Each motor's bracket on our foam cutter has two thin steel walls with 40 mm between their inner faces. Two guide rods pass through, each with a journal of 9.97 mm in that gap. An M5 screw in the rod's end pulls the outer wall toward a 14 mm shoulder outside the inner wall.

Something has to stand between the walls on each journal, so that the screw can be tightened hard and neither wall springs when the lead screw pushes. That thrust reaches 400 N in a stall and is shared by two rods. The part goes in from the bracket's open side before the rod is pushed through. The rods themselves are 14 mm ground stainless 303 bar. We need 480 a year.

This is a plain sleeve, 40 mm long, so that it sets the distance between the walls. Its 10.1 mm bore clears the journal by 0.13 mm: the reamed holes in the walls locate the rod, and the sleeve should not compete with them.

I make it from the rods' own 14 mm bar, drilled and parted off. The outside needs no work, and there is no second material to buy. The ring section is π/4 × (14² − 10.1²) = 74 mm², so half of a 400 N stall adds less than 3 MPa.

All four rims have 0.3 mm chamfers. They let the rod's end find the bore and keep burrs from holding the faces off the walls.

CAD program (CadQuery, mm):

```python
"""Rod spacer. On a rod's journal between the walls of a motor's bracket: the rod's screw clamps both walls, so that neither springs under the thrust."""

import cadquery as cq

SHEET = 2
BRACKET_DEPTH = 44
ROD_D = 14
JOURNAL_SEAT = 10
SPACER_BORE, SPACER_LENGTH = JOURNAL_SEAT + 0.1, BRACKET_DEPTH - 2 * SHEET
SPIGOT_CHAMFER = 0.3

result = (
    cq.Workplane("XY")
    .circle(ROD_D / 2)
    .circle(SPACER_BORE / 2)
    .extrude(SPACER_LENGTH)
    .edges("%CIRCLE")
    .chamfer(SPIGOT_CHAMFER)
)
```
